In a welding robot's wrist fork, this part holds a flat reducer in one cheek and carries its input shaft. Datum: the cheek's seat face, outward positive.
- Cheek: 62 mm bore, five M3 on a 70 circle. The seat is the floor of a recess 78 across and 8 deep, with a flat 33 ahead of the axis and R 10 corners.
- Reducer: 62 across, goes in from outside; its rear face lies at -1.5, with a 48 mm recess 2 deep and ten M3 on a 56 circle.
- Shaft: 8 mm, in two 8 × 19 × 6 bearings, outer rings pressed in. The belt runs at 17.5 with light pull, and its pulley starts at 12.
- A side cover's M4 screw enters the cheek 37 ahead of the axis.
- Torque: 37 N m peak.
- Reducer and shaft should come out together; 400 a year.

One turned piece has a 48 pilot for the reducer and both bearing seats on a single axis. The reducer itself centres the unit in the cheek's bore, so the cap's own step there is 61.5, with play. 6061 is easily strong enough, since 37 N m over five screws at radius 35 is 210 N each.

The bearings want to be far apart, to resist the belt. The body runs from -3 to 11, so each sits at one end with a 2 mm rib between them, bored 16, as their stop. Outside the flange a boss 27 across carries the outer one.

The 77 mm flange is 4.5 thick and takes both rings of M3 screws. The reducer is bolted to it first, then the whole unit slides into the cheek. A flat milled 32.5 from the axis lets the cover's screw pass. The flange's two corners beside this flat are rounded to R 9.5, which clears the recess's R 10 corners by 0.5, as round the rest of the rim. Sharp corners would clear them by less than 0.05, and ordinary tolerances can use that up, so that the cap wouldn't seat.

The model, in CadQuery:

```python
"""J5 bearing cap. z runs outward from the middle of the wrist, so the cheek's seat face is at z = 48; -x points ahead."""

import cadquery as cq

LEAD_IN = 0.5
PILOT_PLAY = 0.04  # off the diameter of every spigot
TIGHT = 0.005  # interference of a bearing's seats: k5 on a shaft, M6 in a housing
CLEAR = {3: 3.4, 4: 4.5, 5: 5.5, 6: 6.6, 8: 9, 10: 11, 12: 13.5, 16: 18}

BAY_X = 48
J5_D = 62
J5_LENGTH = 26.5
J5_CIRCLE = 56
J5_PILOT = 48
J5_OUT_X = -20
J5_BACK = J5_LENGTH - J5_OUT_X
CAP_R, CAP_FLAT, CAP_FLANGE, CAP_CIRCLE, CAP_BOSS, CAP_BEARINGS = 38.5, 32.5, 4.5, 70, 27, (45, 59)  # the flat clears the cover's front screw
CAP_CORNER = 9.5  # beside the flat, 0.5 inside the recess's R 10 corners
SMALL_BEARING = (8, 19, 6)

CAP_FACE = BAY_X + CAP_FLANGE
SMALL_SEAT_R, SMALL_BORE = (SMALL_BEARING[1] - TIGHT) / 2, 16


def housed_bearings(a, b):
    """The bore of a cartridge from b back to a, with a 698 bearing at each end."""
    r, wide, c = SMALL_SEAT_R, SMALL_BEARING[2], 0.3
    return [(r + c, b), (r, b - c), (r, b - wide), (SMALL_BORE / 2, b - wide), (SMALL_BORE / 2, a + wide), (r, a + wide)]


def cap_section():
    (start, end), pilot, step = CAP_BEARINGS, (J5_PILOT - PILOT_PLAY) / 2, J5_D / 2 - 0.25
    return [(SMALL_SEAT_R, start), (pilot - LEAD_IN, start), (pilot, start + LEAD_IN), (pilot, J5_BACK), (step, J5_BACK), (step, BAY_X), (CAP_R, BAY_X), (CAP_R, CAP_FACE),
            (CAP_BOSS / 2, CAP_FACE), (CAP_BOSS / 2, end)] + housed_bearings(start, end)


flat = cq.Workplane("XY", origin=(-CAP_R - 1, 0, BAY_X)).box(
    CAP_R + 1 - CAP_FLAT, 2 * CAP_R, CAP_FLANGE, centered=(False, True, False)
)

cap = (
    cq.Workplane("YZ")
    .polyline(cap_section())
    .close()
    .revolve(360, (0, 0), (0, 1))
    .cut(flat)
    .edges("|Z")
    .edges("<X")
    .fillet(CAP_CORNER)
)

cap = (
    cap.copyWorkplane(cq.Workplane("XY", origin=(0, 0, CAP_FACE)))
    .polarArray(CAP_CIRCLE / 2, 0, 360, 5)
    .hole(CLEAR[3])
    .polarArray(J5_CIRCLE / 2, 18, 360, 10)
    .hole(CLEAR[3])
)

result = cap
```
